A toy soldier's left forearm ends in a claw that the child can turn. This is its outer half. In mm from the elbow axis: x to the wrist, y forward, z outward from the seam.

- Elbow tongue: tail 16 wide and 13 thick on the seam, ending at x 31, with a 5.8 hole at (22, 0) in its 1.5 outer wall. Behind that wall it is hollow, and open toward the inner half. It must not work loose.
- Claw: a 14 mm peg along x, with an 18 mm flange from x 69.8 to 72 and an O-ring at x 75.1 that needs a 14.2 bore. The claw itself starts at x 76.3.
- Screws 2.6 × 8 through the inner half at (22, 0) and (48, −23.3). Their heads seat 3 from the seam, and round each the inner half has a socket in the seam, 4.6 wide and 1.5 deep, for a spigot.
- The upper arm is to stop it at x 14.1, y −12.6 to −9 when straight, and at x 13.9, y 12.5 to 15.5 when bent 81°.
- Load: claw and 20 g, 0.05 N·m at the elbow.
- 100,000 a year; yellow, unpainted.

Two joints meet in this piece, and both are settled by closing the halves, with no extra fasteners. It is yellow ABS, moulded in a two-plate tool with 1.5 mm walls. Left solid, four places would be far thicker: the wrist's bearing, 3.8 mm, which backs the claw's flange, the keel on the cuff's rear edge, 4 mm, the strip on the sleeve's front edge, up to 3.8 mm, and the second screw's lobe, over 3.2 mm round its pilot hole. All could sink and hold up the cycle. So the keel and the strip are cored 2.5 mm deep from the seam and open to the sleeve's inside, with 1.5 mm left outside. The bearing is cored from x 72.2 to 74.2, leaving ribs along x, 1 mm thick and 2 mm apart, which meet the flange and the peg; the O-ring keeps the solid wall beyond. From 1.5 mm above the seam the lobe narrows to 5.5 mm, which leaves 1.7 mm round the hole. A separate round boss would stand only 0.3 mm off the sleeve at the seam, too little for the steel between them. So the lobe runs on into the sleeve, and a slot 2.5 mm wide hollows it from inside, up to the boss.

The first screw's boss, 5.5 mm across, passes through the hole in the elbow's tail and pins it. Ribs inside come down to within 0.1 mm of the tail, so it can't rock.

At the wrist six ribs join the cuff's end wall to make a half bore of 14.2 mm from x 72.2 to 76. The ribs bear the claw's peg and keep the flange in, with 0.2 mm between them; the wall gives the O-ring its seat. The claw stands 0.3 mm off the cuff's end, so its end play is 0.5 mm in all.

Two solid pads at the elbow end, 9 mm high, meet the upper arm, so its thin edge isn't the stop. The second screw stands outside the sleeve in a lobe on the rear edge. The sleeve swells to 42 mm wide and narrows to the cuff, with a raised frame and two ribs as armour.

CAD program (CadQuery, mm):

```python
"""Forearm outer left. It is shaped with z outward from the seam and mirrored at the end: in the result z points inward, and the shell lies at z < 0."""

import math
import cadquery as cq


def oblong(x0, x1, y0, y1, radius=0):
    return [(x0, y0, radius), (x1, y0, radius), (x1, y1, radius), (x0, y1, radius)]


LEFT_WRIST = 76
WALL = 1.5
RIB = 1.0  # at its tip
DRAFT, FINE = 1, 0.6  # degrees on walls; on ribs, bosses and pins
TALL = 70  # higher than any shell
PLAY = 0.1  # a side, between mouldings
PEG = 14
SCRIBE, SCRIBE_FLANK = 0.3, 35  # depth of a panel line, and the slope of its flanks
LEAD = 0.3  # the lead-in chamfer of a peg
PILOT, BOSS = 2.1, 5.5
SPIGOT, SPIGOT_H = 4.4, 1.5  # on each boss: it locates the other half
TONGUE_T = 13
TONGUE_TAIL = 16
TONGUE_END = 31
WRIST_BEARING, WRIST_SEAT = 3.8, 1.8  # the bearing is solid only round the O-ring; ribs make the rest
WRIST_RIBS = (-7.5, -4.5, -1.5, 1.5, 4.5, 7.5)
FOREARM_START, ELBOW_SCREW = 15, (22, 0, 0, 16)
ELBOW_STOPS = [(14.1, -12.6, -9), (13.9, 12.5, 15.5)]  # (x, y0, y1): pads that meet the upper arm when straight and when bent
LEFT_FOREARM = [(FOREARM_START, 16.5, 15.5, 3), (20, 19.6, 18.5, 2.8), (30, 21.2, 20.5, 2.7), (42, 21, 20.3, 2.7), (52, 19.6, 19.2, 2.8)]
CUFF = [(47, 17.8, 17.8, 3.2), (60, 17, 16.5, 3.3), (LEFT_WRIST, 15.7, 15, 3.5)]
KEEL, KEEL_SCREW = [(54, -14), (54, -22, 1), (69, -24, 2), (74, -19, 1), (74, -12)], (48, -23.3, 0, 7.5)
KEEL_CROSS = [((60.5, -18.8), (69.5, -22)), ((60.5, -21.2), (69.5, -18))]
RIB_FRAME, RIB_WINDOW, CUFF_LINES = oblong(22.5, 44.5, -19, 17), oblong(25.5, 41.5, -16.5, 14), (-8, 8)


def tan(degrees):
    return math.tan(math.radians(degrees))


def totals(steps):
    """The running total of steps, from 0."""
    run = [0]
    for step in steps:
        run.append(run[-1] + step)
    return run


def rank(values, s):
    """How many of the rising values are not above s."""
    return sum(v <= s for v in values)


def together(shapes):
    """Several shapes on one workplane, to be joined or cut in one go."""
    return cq.Workplane().newObject(list(shapes))


def outline(points, z=0, inset=0):
    """A closed wire at height z through corners (x, y) or (x, y, radius), drawn in by inset."""
    spots = [cq.Vector(p[0], p[1], 0) for p in points]
    way = math.copysign(1, sum(a.cross(b).z for a, b in zip(spots, spots[1:] + spots[:1])))
    corners = []
    for k, p in enumerate(spots):
        a, b = (p - spots[k - 1]).normalized(), (spots[(k + 1) % len(spots)] - p).normalized()
        turn, along = a.cross(b).z, 1 + a.dot(b)
        p = p + cq.Vector(0, 0, way).cross(a + b) * (inset / along)
        radius = max(points[k][2] - inset * math.copysign(1, turn * way), 0.2) if points[k][2:] and points[k][2] else 0
        reach = radius * abs(turn) / along
        corners.append([p - a * reach, p + (b - a).normalized() * (math.hypot(radius, reach) - radius), p + b * reach] if radius else [p])
    wire = cq.Workplane("XY", origin=(0, 0, z)).moveTo(corners[0][0].x, corners[0][0].y)
    for corner, following in zip(corners, corners[1:] + corners[:1]):
        if corner[1:]:
            wire = wire.threePointArc(corner[1], corner[2])
        wire = wire.lineTo(following[0].x, following[0].y)
    return wire.close().val()


def pad(points, z0, z1, draft=DRAFT, bevel=0, inset=0):
    """An outline extruded from z0 to z1. It narrows upward by draft (widens, if negative); its top edge may have a bevel."""
    levels = [(z0, 0), (z1 - bevel, 0), (z1, bevel)] if bevel else [(z0, 0), (z1, 0)]
    return cq.Solid.makeLoft([outline(points, z, inset + more + (z - z0) * tan(draft)) for z, more in levels], True)


def rib(x0, x1, y0, y1, tip=0):
    """A rib that hangs from a shell's roof down to tip."""
    return pad(oblong(x0, x1, y0, y1), tip, TALL, -FINE)


def post(x, y, d, z0, z1, draft=FINE):
    place, top = cq.Location((x, y, z0), (0, 0, 1), 37), d / 2 - (z1 - z0) * tan(draft)
    solid = cq.Solid.makeCone(d / 2, top, z1 - z0) if draft else cq.Solid.makeCylinder(d / 2, z1 - z0)
    return solid.moved(place)


def roll(profile, origin=(0, 0, 0), axis=(1, 0, 0)):
    """Points (along, radius) revolved about a level axis."""
    plane = cq.Plane(origin, axis, cq.Vector(*axis).cross(cq.Vector(0, 0, -1)))
    rim = [(profile[0][0], 0), *profile, (profile[-1][0], 0)]
    return cq.Workplane(plane).polyline(rim).close().revolve(360, (0, 0, 0), (1, 0, 0)).val()


def peg(x, y, d, tip, root):
    """A straight peg with a lead-in at its tip."""
    return cq.Workplane(obj=post(x, y, d, tip, root, 0)).faces("<Z").chamfer(LEAD).val()


def row_at(rows, x):
    """(y0, y1, top, n) at x, on curves that pass through the rows and never overshoot them."""
    x = min(max(x, rows[0][0]), rows[-1][0])
    k = min(rank([r[0] for r in rows], x), len(rows) - 1) - 1
    rates = [[(v - u) / (b[0] - a[0]) for u, v in zip(a[1:], b[1:])] for a, b in zip(rows, rows[1:])]
    slopes = [rates[0], *([2 * p * q / (p + q) if p * q > 0 else 0 for p, q in zip(a, b)] for a, b in zip(rates, rates[1:])), rates[-1]]
    h = rows[k + 1][0] - rows[k][0]
    t = (x - rows[k][0]) / h
    return [(1 + 2 * t) * (1 - t) ** 2 * a + t * (1 - t) ** 2 * h * p + t * t * (3 - 2 * t) * b + t * t * (t - 1) * h * q
            for a, b, p, q in zip(rows[k][1:], rows[k + 1][1:], slopes[k], slopes[k + 1])]


def section(x, y0, y1, top, n, lean, tilt=0):
    """An arch across x, from just under the parting to top. n: 2 an ellipse, 3 full, 6 nearly square. Its sides lean in, and its plane tilts."""
    y, half, high = (y0 + y1) / 2, (y1 - y0) / 2, top + 0.5
    lean = min(lean * high, 0.5 * half)
    turns = [k * math.pi / 200 for k in range(201)]
    rise = [math.sin(t) ** (2 / n) if 0 < k < 200 else 0 for k, t in enumerate(turns)]
    fine = [((half - lean * r) * math.copysign(abs(math.cos(t)) ** (2 / n), math.cos(t)), high * r) for t, r in zip(turns, rise)]
    run = totals(math.dist(a, b) for a, b in zip(fine, fine[1:]))
    spots = [(rank(run, s := run[-1] * k / 16) - 1, s) for k in range(1, 16)]
    points = [fine[0], *([a + (b - a) * (s - run[i]) / (run[i + 1] - run[i]) for a, b in zip(fine[i], fine[i + 1])] for i, s in spots), fine[-1]]
    points = [cq.Vector(x + tilt * h, y + v, h - 0.5) for v, h in points]
    ways = [cq.Vector(way * high * tilt, -lean, way * high).normalized() * (run[-1] / 16) for way in (1, -1)]
    arch = cq.Edge.makeSpline(points, tangents=ways, parameters=[float(k) for k in range(17)], scale=False)
    return cq.Wire.assembleEdges([arch, cq.Edge.makeLine(points[-1], points[0])])


def body(rows, wall=0, count=14):
    """A smooth half body along x through rows (x, y0, y1, top, n). With wall, the room inside it."""
    x0, x1 = rows[0][0] + wall, rows[-1][0] - wall

    def inside(x):
        near = [(row_at(rows, x + wall * t / 4), wall * math.sqrt(1 - t * t / 16)) for t in (range(-4, 5) if wall else [0])]
        return x, max(r[0] + w for r, w in near), min(r[1] - w for r, w in near), min(r[2] - w for r, w in near), row_at(rows, x)[3]

    fine = [r for k in range(121) if (r := inside(x0 + (x1 - x0) * k / 120))[2] - r[1] > 2 and r[3] > 0.8]
    run = totals(math.hypot(b[0] - a[0], max(abs(v - u) for u, v in zip(a[1:4], b[1:4]))) for a, b in zip(fine, fine[1:]))
    spots = [(min(rank(run, s := run[-1] * k / (count - 1)), len(run) - 1) - 1, s) for k in range(count)]
    even = [inside(fine[i][0] + (fine[i + 1][0] - fine[i][0]) * (s - run[i]) / (run[i + 1] - run[i])) for i, s in spots]
    tilts = [tan(DRAFT) * (1 - 2 * (r[0] - x0) / (x1 - x0)) for r in even]
    return cq.Solid.makeLoft([section(*r, tan(1.5 * DRAFT), tilt) for r, tilt in zip(even, tilts)])


def band(rows, x, wide, high):
    """A raised band round a body."""
    arches = []
    for along, out, tilt in ((-0.5, -0.4, 1), (-0.25, high, 1), (0.25, high, -1), (0.5, -0.4, -1)):
        y0, y1, top, n = row_at(rows, x + along * wide)
        arches.append(section(x + along * wide, y0 - out, y1 + out, top + out, n, tan(1.5 * DRAFT), tilt * min(tan(DRAFT), wide / top / 6)))
    return cq.Solid.makeLoft(arches, True)


def grown(rows, by):
    return [(x, y0 - by, y1 + by, top + by, n) for x, y0, y1, top, n in rows]


def relief(rows, points, high):
    """A raised panel on a body, within an outline."""
    return body(grown(rows, high), count=12).intersect(pad(points, -1, 40, FINE))


def stroke(a, b, wide):
    """The outline of a bar with round ends from a to b."""
    a, b = cq.Vector(*a), cq.Vector(*b)
    along = (b - a).normalized() * (wide / 2)
    across = cq.Vector(-along.y, along.x, 0)
    return [(p.x, p.y, 0.45 * wide) for p in (a - along - across, b + along - across, b + along + across, a - along + across)]


def scribed(solid, a, b):
    """A fine V groove in a solid's top, straight from a to b."""
    hits = []
    for k in range(4):
        x, y = (u + (v - u) * k / 3 for u, v in zip(a, b))
        upright = cq.Edge.makeLine(cq.Vector(x, y, 1), cq.Vector(x, y, TALL))
        top = max(v.Z for v in upright.intersect(solid).Vertices())
        spot = cq.Vertex.makeVertex(x, y, top)
        face = min(solid.Faces(), key=lambda f: f.distance(spot))
        at = cq.Vector(x, y, top)
        hits.append((at, face.normalAt(at).normalized()))
    sections = []
    for k, (at, out) in enumerate(hits):
        across = (hits[min(k + 1, len(hits) - 1)][0] - hits[max(k - 1, 0)][0]).cross(out).normalized() * (2 * SCRIBE / tan(SCRIBE_FLANK))
        sections.append(cq.Wire.makePolygon([at - out * SCRIBE, at + out * SCRIBE + across, at + out * SCRIBE - across], close=True))
    return cq.Solid.makeLoft(sections, True)


def parting():
    """The core's steel under the parting plane."""
    return cq.Solid.makeBox(400, 400, 60, cq.Vector(-200, -200, -60))


def pilots(screws):
    """Steel for a socket or pilot hole that lies outside the room; bosses then trim it."""
    return [post(x, y, BOSS - 0.15, -1, deep + 1, 0) for x, y, _, deep in screws]


def bosses(screws):
    """Screw bosses, with spigot and pilot hole."""
    return [post(x, y, BOSS, low, TALL, -FINE).fuse(peg(x, y, SPIGOT, low - SPIGOT_H, low + 1)).cut(post(x, y, PILOT, low - 2, low + deep))
        for x, y, low, deep in screws]


def stock():
    """Plastic under the parting plane, from which pockets in the core form spigots, pegs and lugs."""
    return cq.Solid.makeBox(380, 380, 55, cq.Vector(-190, -190, -55.2))


def side_of(rows):
    return [(x, -half, half, top, n) for x, half, top, n in rows]


def elbow_ribs(stops):
    """A rib across holds the link's tail."""
    end, backs = TONGUE_END - 3.3, [0, *((y0 + y1) / 2 for _, y0, y1 in stops)]
    return [rib(end, end + RIB, min(backs) - 1, max(*backs, TONGUE_TAIL / 2 + 2.5) + 1),
        *(rib(FOREARM_START + 1, end + RIB / 2, y - RIB / 2, y + RIB / 2) for y in backs)]


def link_notch():
    return pad(oblong(FOREARM_START - 3, TONGUE_END + 1, -TONGUE_TAIL / 2 - 0.15, TONGUE_TAIL / 2 + 0.15), -1, TONGUE_T / 2 + PLAY)


rows, cuff, (x, y, *_) = side_of(LEFT_FOREARM), side_of(CUFF), KEEL_SCREW
sleeve, strip, lobe = body(cuff, count=5), oblong(33, 50, 16, 22.4, 1), oblong(x - 4.3, x + 4.3, y - 4.3, y + 8, 4)
grooves = [scribed(sleeve, (53, at), (LEFT_WRIST - 3, 0.9 * at)) for at in CUFF_LINES]

skin = (
    cq.Workplane(obj=body(rows, count=10))
    .union(together([sleeve.cut(*grooves)]))
    .union(together([relief(rows, RIB_FRAME, 1).cut(pad(RIB_WINDOW, 0, 30, -FINE))]))
    .union(together([band(cuff, LEFT_WRIST - 2.2, 3, 0.8), band(rows, 49.5, 3.4, 0.7),
                     *(pad(oblong(at - 0.05, FOREARM_START + 1.2, y0, y1), -1, 9, FINE) for at, y0, y1 in ELBOW_STOPS)]))
    .union(together([band(rows, at, 4.4, 1.3).intersect(pad(oblong(20, 50, -18, 15), 6, TALL)) for at in (30, 37)]))
    .union(together([roll([(15, 6.5), (24, 6), (24.6, 5)], (27, 0, 0), (0, 1, 0)), pad(strip, -1, 4, bevel=0.6),
                     pad(KEEL, -1, 4, bevel=0.6), pad(lobe, -1, WALL, bevel=0.5), stock()]))
    # above its rim the lobe is only as wide as the boss
    .union(together([pad(lobe, 0, 9, bevel=0.5, inset=4.3 - BOSS / 2)]))
    .union(together([pad(stroke(*bar, 1.6), 3, 4.5 + k / 10) for k, bar in enumerate(KEEL_CROSS)]))
)

core = (
    cq.Workplane(obj=body(rows, WALL, count=10))
    .union(together([body(cuff, WALL, count=5)]))
    .cut(together(elbow_ribs(ELBOW_STOPS[:1])))
    .union(together([parting(), link_notch(), roll([(15, 4.4), (22.6, 4.2)], (27, 0, 0), (0, 1, 0)), *pilots([KEEL_SCREW, ELBOW_SCREW])]))
    # keel and strip are hollow, and open to the room
    .union(together([pad(points, -1, 4 - WALL, inset=WALL) for points in (KEEL, strip)]))
    # so is the lobe, up to its boss
    .union(together([pad(oblong(x - 1.25, x + 1.25, y + 2, y + 8), -1, 9 - WALL)]))
    .cut(together(bosses([ELBOW_SCREW, KEEL_SCREW])))
    # the O-ring's seat, and ribs that meet the claw's flange and peg
    .cut(together([rib(LEFT_WRIST - WRIST_SEAT, LEFT_WRIST - 0.8, -10, 10),
                   *(rib(LEFT_WRIST - WRIST_BEARING, LEFT_WRIST - 1, at - RIB / 2, at + RIB / 2) for at in WRIST_RIBS)]))
    # the claw turns in this bore
    .union(together([roll([(LEFT_WRIST - 6, PEG / 2 + PLAY), (LEFT_WRIST + 2, PEG / 2 + PLAY)])]))
)

result = skin.cut(core).mirror("XY")
```
